Nine leads rise through the base joint of a robot, past a greased gearbox. Something must line their way and keep the grease out. Heights are from the bottom of its seat in the base.
- Seat: Ø66, 4 deep, closed from above by the gearbox's fixed carrier.
- Carrier: bore 62 from height 4 up. Grease must not pass here; an O-ring of 2.5 mm cord is available.
- Above height 38 the gearbox's input, also of bore 62, spins at up to 1,400 rpm.
- A lip seal for a 60 mm shaft sits at heights 100 to 108 and turns with the arm, ±170°.
- The arm's floor ends at 115; the leads' clip begins at 131.
- The leads: 16, 12, four of 10 or 9, and three of 8 mm. They twist together and must not chafe.
- Yearly need: 200.

The lip seal wants a smooth, round track of Ø60, so I turn the tube from C45, which can be ground there. The same Ø60 leaves 1 mm all round to the spinning input.

The leads' diameters squared add up to 973 mm². In a bore of 52 they fill 973/2,704 = 36%, which leaves them room to turn, and the wall is still 4 mm. Both mouths are chamfered by 1.5 against chafing.

At the bottom a collar 3.8 thick lies in the seat of 4. The carrier shuts it in without bearing on it, so no screw is needed. Above it a land of Ø61.8 fills the carrier's bore up to height 16. Its groove, Ø58 by 3.3, takes the O-ring, which seals and also keeps the tube from turning; 3 mm of wall stay under it. A short cone leads from land to seal track.

At 126 long, the tube stands 11 above the arm's floor and ends 5 below the clip.

The lip seal comes down over the top's outer edge with the arm, and for that a 60 mm shaft should start at Ø56. A plain chamfer of 1 would start at Ø58, 2 too wide, and is steep enough to cut or fold the lip. So this edge is a cone from Ø60 to Ø56 over the top 5 mm, with its corners rounded by 0.4. It begins at height 121, 13 above the seal's place.

CAD program (build123d, mm):

```python
"""J1 cable tube."""

import math
from collections import namedtuple
from build123d import *

Seat = namedtuple("Seat", "note face level top at d cored mouth", defaults=[0, None])  # a round recess; a fit has a lead-in at its mouth
Holes = namedtuple("Holes", "note face level points d depth tap sink pitch ream cone", defaults=[False, None, None, False, 0])  # sink: a counterbore; with no d, only that. cone: a countersink
Groove = namedtuple("Groove", "note face level at bore")  # for an O-ring of this bore, in a face
Reducer = namedtuple("Reducer", "body length setback flange flange_from flange_to bolts bolt output out_bolts out_bolt bore")
Bearing = namedtuple("Bearing", "bore outside width")


def polar(r, angle, at=(0, 0)):
    return at[0] + r * math.cos(math.radians(angle)), at[1] + r * math.sin(math.radians(angle))


def ring(pcd, count, start=0.0, at=(0, 0)):
    return [polar(pcd / 2, start + 360 * k / count, at) for k in range(count)]


def rounds(*corners):
    """An outline is a list of circles (u, v, r) that a band runs round anticlockwise; r is negative where it is hollow.
    This gives the circles that fillet a polygon's corners (u, v, r)."""
    circles = []
    for (a, b, c) in zip(corners[-1:] + corners[:-1], corners, corners[1:] + corners[:1]):
        come, go = math.atan2(b[1] - a[1], b[0] - a[0]), math.atan2(c[1] - b[1], c[0] - b[0])
        turn = (go - come + math.pi) % math.tau - math.pi
        r = math.copysign(b[2], turn)
        circles.append((*polar(r / math.cos(turn / 2), math.degrees(come + turn / 2) + 90, b), r))
    return circles


def box_outline(u0, v0, u1, v1, r):
    return rounds((u0, v0, r), (u1, v0, r), (u1, v1, r), (u0, v1, r))


LEAD_IN = 0.5
DRILL_POINT = 140
PITCH = {3: 0.5, 4: 0.7, 5: 0.8, 6: 1, 8: 1.25, 10: 1.5, 12: 1.75, 16: 2}
J1_REDUCER = Reducer(182, 68, 5, 222, 24, 44, ring(204, 8, 22.5), 10, 160, ring(130, 8, 22.5), 10, 62)
O_RING_CORD = 2.5
O_RING_GROOVE = (3.3, 2)
J1_SEAL = Bearing(60, 80, 8)
J1_TUBE_COLLAR, J1_TUBE_BORE, J1_TUBE_L = (66, 3.8), 52, 126
J1_TUBE_LAND, J1_TUBE_RING_Z = (J1_REDUCER.bore - 0.2, 19), 10  # here an O-ring seals the tube in the carrier
J1_TUBE_GROOVE = (J1_REDUCER.bore - 2 * O_RING_GROOVE[1], *[J1_TUBE_RING_Z + side * O_RING_GROOVE[0] / 2 for side in (-1, 1)])
J1_TUBE_NOSE = (J1_SEAL.bore - 4, 5, 0.4)  # a cone that leads the seal's lip onto the tube: diameter at the top, length, rounding of its corners
J1_TUBE = [(J1_TUBE_BORE / 2, 0, 1.5), (J1_TUBE_COLLAR[0] / 2 - 0.02, 0, 0.5), (J1_TUBE_COLLAR[0] / 2 - 0.02, J1_TUBE_COLLAR[1]), (J1_TUBE_LAND[0] / 2, J1_TUBE_COLLAR[1]),
           (J1_TUBE_LAND[0] / 2, J1_TUBE_GROOVE[1]), (J1_TUBE_GROOVE[0] / 2, J1_TUBE_GROOVE[1]), (J1_TUBE_GROOVE[0] / 2, J1_TUBE_GROOVE[2]), (J1_TUBE_LAND[0] / 2, J1_TUBE_GROOVE[2]),
           (J1_TUBE_LAND[0] / 2, J1_TUBE_LAND[1] - 3), (J1_SEAL.bore / 2, J1_TUBE_LAND[1]), (J1_SEAL.bore / 2, J1_TUBE_L - J1_TUBE_NOSE[1]), (J1_TUBE_NOSE[0] / 2, J1_TUBE_L), (J1_TUBE_BORE / 2, J1_TUBE_L, 1.5)]


def way(face):
    return Vector(*[float(face[0] + "1") * (face[1] == a) for a in "XYZ"])


def spot(face, level, at=(0, 0)):
    u, v = at[:2]
    return Vector({"X": (level, u, v), "Y": (u, level, v), "Z": (u, v, level)}[face[-1]])


def facing(face, level, at=(0, 0), spin=0):
    """The place of a piece whose z looks the way of that face."""
    return Plane(spot(face, level, at), (0, 1, 0) if face[1] == "X" else (1, 0, 0), way(face)).location * Rot(0, 0, spin)


def band(circles):
    """The band runs straight from each circle to the next. This gives its arc round each: start, middle, end, and the angle that it turns."""
    runs = [math.degrees(math.atan2(b[1] - a[1], b[0] - a[0]) + math.asin((a[2] - b[2]) / math.dist(a[:2], b[:2]))) for a, b in zip(circles, circles[1:] + circles[:1])]
    turns = [(runs[k] - runs[k - 1]) % 360 if circle[2] > 0 else -((runs[k - 1] - runs[k]) % 360) for k, circle in enumerate(circles)]
    return [(*[polar(circle[2], runs[k - 1] + turns[k] * t - 90, circle) for t in (0, 0.5, 1)], turns[k]) for k, circle in enumerate(circles)]


def contour(circles, inset=0.0, axis="Z", level=0.0):
    circles = [(u, v, r - inset) for u, v, r in circles]
    if len(circles) == 1:
        return Wire.make_circle(circles[0][2], Plane(facing("-Y" if axis == "Y" else "+" + axis, level, circles[0])))
    arcs = [[spot(axis, level, p) for p in arc[:3]] for arc in band(circles)]
    return Wire([edge for arc, after in zip(arcs, arcs[1:] + arcs[:1]) for edge in (Edge.make_three_point_arc(*arc), Edge.make_line(arc[2], after[0]))])


def prism(axis, circles, lo, hi, inset=0.0):
    return Solid.extrude(Face(contour(circles, inset, axis, lo)), spot(axis, hi - lo))


def broken(profile):
    """A turned piece's section (r, z), with a chamfer at each corner that has a third number."""
    points = []
    for before, corner, after in zip(profile[-1:] + profile[:-1], profile, profile[1:] + profile[:1]):
        for other in (before, after) if len(corner) > 2 else ():
            share = corner[2] / math.dist(corner[:2], other[:2])
            points.append((corner[0] + (other[0] - corner[0]) * share, corner[1] + (other[1] - corner[1]) * share))
        points += [corner] * (len(corner) == 2)
    return points


def section(profile):
    return Face(Wire.make_polygon([(r, 0, z) for r, z in broken(profile)]))


def spun(profile):
    return Solid.revolve(section(profile), 360, Axis.Z)


def tube(bore, outside, lo, hi, edge=0.0):
    corners = [(bore / 2, lo), (outside / 2, lo), (outside / 2, hi), (bore / 2, hi)]
    return [(*p, edge) if edge and p[0] else p for p in corners]


def drilled_depth(holes):
    return holes.depth + 3 * (holes.pitch or PITCH[holes.d]) if holes.tap else holes.depth


def drill_size(holes):
    return round(holes.d - (holes.pitch or PITCH[holes.d]) + 0.01, 1) if holes.tap else holes.d


def cutters(cuts):
    """What the machines take away for a list of flats, seats, grooves and holes."""
    tools = []
    for cut in cuts:
        axis, sign = cut.face[1], float(cut.face[0] + "1")
        if isinstance(cut, Holes) and not cut.d:
            tools += [spun(tube(0, cut.sink[0], -cut.sink[1], 1)).moved(facing(cut.face, cut.level, p)) for p in cut.points]
        elif isinstance(cut, Holes):
            core, deep = drill_size(cut) / 2, drilled_depth(cut)
            steps = [cut.sink] * bool(cut.sink) + [(cut.d, cut.depth)] + [(2 * core, deep)] * cut.tap
            wall = [p for (d, to), start in zip(steps, [-1, *[to for _, to in steps]]) for p in ((d / 2, -start), (d / 2, -to))]
            if cut.cone:
                wall[:1] = [(cut.cone / 2 + 1, 1), (core, core - cut.cone / 2)]
            tool = spun([(0, 1), *wall, (0, -deep - core / math.tan(math.radians(DRILL_POINT / 2)))])
            tools += [tool.moved(facing(cut.face, cut.level, p)) for p in cut.points]
        elif isinstance(cut, Groove):
            middle, (wide, deep) = cut.bore + O_RING_CORD, O_RING_GROOVE
            tools.append(spun(tube(middle - wide, middle + wide, -deep, 0.5)).moved(facing(cut.face, cut.level, cut.at)))
        elif isinstance(cut, Seat):
            r, high = cut.d / 2, abs(cut.top - cut.level) + 0.5
            wall = [(r, 0), (r, high)]
            if cut.mouth is not None:
                mouth = abs(cut.mouth - cut.level)
                wall = [(r, 0), (r, mouth - LEAD_IN), (r + LEAD_IN + 0.2, mouth + 0.2), (r + LEAD_IN + 0.2, high)]
            tools.append(spun([(0, 0), *wall, (0, high)]).moved(facing(cut.face, cut.level, cut.at)))
        else:
            tools.append(prism(axis, box_outline(*cut.box, cut.radius or 0.5), cut.level, cut.top + sign * 0.5))
    return tools


def machine(cuts):
    """Takes the cuts out of the piece that is being built: faces and seats in their order, then all the holes."""
    for cut in cuts:
        if not isinstance(cut, Holes):
            add(cutters([cut]), mode=Mode.SUBTRACT)
    if holes := cutters([cut for cut in cuts if isinstance(cut, Holes)]):
        add(holes, mode=Mode.SUBTRACT)


profile = J1_TUBE
cuts = ()

with BuildPart() as piece:
    revolve(section(profile), Axis.Z)
    machine(cuts)
    nose = lambda edge: edge.center().Z > J1_TUBE_L - J1_TUBE_NOSE[1] - 0.1 and edge.radius > J1_TUBE_NOSE[0] / 2 - 0.1
    fillet(piece.edges().filter_by(GeomType.CIRCLE).filter_by(nose), J1_TUBE_NOSE[2])

result = piece.part
```
